Holds the nut of a fine adjusting screw at the end of a small ball slide, in a probe positioner with two such drives.

- Datum: the screw's axis, and the end face of the slide's bed, square to it.
- Bed face: M2.5 thread 7.5 mm below the axis and 7 mm to one side; 2 mm pin 9.3 mm below and 10.7 mm to the same side, standing 3 mm out.
- The slide, 18 mm wide and 6 mm thick, is centred on the axis and comes 5.8 mm out past the face.
- Nut: a slit brass bush, 6.48 mm across and 9 mm long, bonded in with its outer end 16 mm from the face. It must be squeezed onto the thread, adjustably, from the side.
- A forced knob puts 0.2 N m into the nut.
- In one position a neighbour passes 3.95 mm above the axis. Its underside has an arch 17 mm wide and 2 mm high.
- 1,000 a year; 15 to 35 °C.

The nut must be firmly held, yet able to close on its thread. A 0.8 mm slit therefore runs from the block's lower edge into the bore and makes two jaws. Only one is screwed to the bed. A side screw draws the free jaw in, and the 1.95 mm wall beyond the bore bends as the hinge.

The block is L-shaped. Its foot lies below the slide, and a head 9.5 mm thick holds the 9 mm bush. The head starts 6.5 mm from the bed's face, so the slide stops 0.7 mm short of the head.

A forced knob tries to turn the block. Screw and pin are √(1.8² + 3.7²) = 4.1 mm apart, so the pin takes at most 200/4.1 = 49 N.

From 25.4 mm the head tapers to a 9 mm nose, which fits into the neighbour's arch; a square head would strike it. 6061-T6, milled and anodised, suits 1,000 a year without tooling.

CAD program (build123d, mm):

```python
"""Screw block: z runs out from the bed's face along the screw's axis, and x points up from that axis."""

from typing import NamedTuple
from build123d import *

M1_6, M2_5, M3 = 1.6, 2.5, 3
PITCH = {M1_6: 0.35, M2_5: 0.45, M3: 0.5}
CLEAR_D = 2.9
SEAT_D = 4.8
GRIP = 3.3
PIN_D = 2
PEG_DEPTH = 3.2
BLOCK_BORE = 6.5
BLOCK_W, BLOCK_T, BLOCK_H, NOSE_W, NOSE = 25.4, 9.5, 16, 9, 5.2
SHOULDER, BLOCK_BACK, PINCH = 3.75, 11.25, 7.5  # from the fine screw's axis
SLIT, PINCH_SEAT, PINCH_THREAD = 0.8, 5.6, 5.5  # the side screw closes the free jaw, and the bush on its thread
MOUNT_Y = 7  # only the far jaw is screwed down
BLOCK_SCREW, BLOCK_PIN = (-PINCH, MOUNT_Y), (-9.3, 10.7)  # the pin keeps it from turning


class Holes(NamedTuple):
    """Like holes in one face."""
    face: Plane
    at: list
    d: float
    depth: float
    thread: float = 0  # tapped so deep
    ream: bool = False
    flat: bool = False  # a counterbore


def top(z):
    return Plane.XY.offset(z)


def under(z):
    return Plane((0, 0, z), (1, 0, 0), (0, 0, -1))


def near(y):
    return Plane.XZ.offset(-y)


def counterbored(face, at, thickness, grip=GRIP):
    return [Holes(face, at, CLEAR_D, thickness), Holes(face, at, SEAT_D, thickness - grip, flat=True)]


def block_holes(height, screw, pin):
    """The bush's bore, the mounting holes, and the pinch screw's hole across the slit."""
    at = [(-PINCH, height - BLOCK_T / 2)]
    return [Holes(top(height), [(0, 0)], BLOCK_BORE, BLOCK_T, ream=True),
            *counterbored(top(height), [screw], height), Holes(under(0), [(pin[0], -pin[1])], PIN_D, PEG_DEPTH),
            *counterbored(near(-BLOCK_W / 2), at, BLOCK_W / 2, PINCH_SEAT),
            Holes(near(0), at, M2_5, PINCH_THREAD + 1, PINCH_THREAD)]


BLOCK_HOLES = block_holes(BLOCK_H, BLOCK_SCREW, BLOCK_PIN)
DOWN = (Align.CENTER, Align.CENTER, Align.MAX)
FROM_LEFT = (Align.MIN, Align.CENTER)


def drill(holes):
    for h in holes:
        with Locations(h.face), Locations(*h.at):
            Cylinder((h.d - PITCH[h.d] if h.thread else h.d) / 2, h.depth, align=DOWN, mode=Mode.SUBTRACT)
            if h.thread:
                Cylinder(h.d / 2, h.thread, align=DOWN, mode=Mode.SUBTRACT)


def block_outline(back):
    half = [(NOSE, NOSE_W / 2), (-SHOULDER, BLOCK_W / 2), (-back, BLOCK_W / 2)]
    return half + [(x, -y) for x, y in reversed(half)]


with BuildPart() as block:
    with BuildSketch():
        Polygon(*block_outline(BLOCK_BACK), align=None)
        Rectangle(BLOCK_BACK, SLIT, align=(Align.MAX, Align.CENTER), mode=Mode.SUBTRACT)
    extrude(amount=BLOCK_H)
    with BuildSketch():  # room for the slide between the bed's face and the head
        with Locations((-SHOULDER, 0)):
            Rectangle(SHOULDER + NOSE, BLOCK_W, align=FROM_LEFT)
    extrude(amount=BLOCK_H - BLOCK_T, mode=Mode.SUBTRACT)
    drill(BLOCK_HOLES)

result = block.part
```
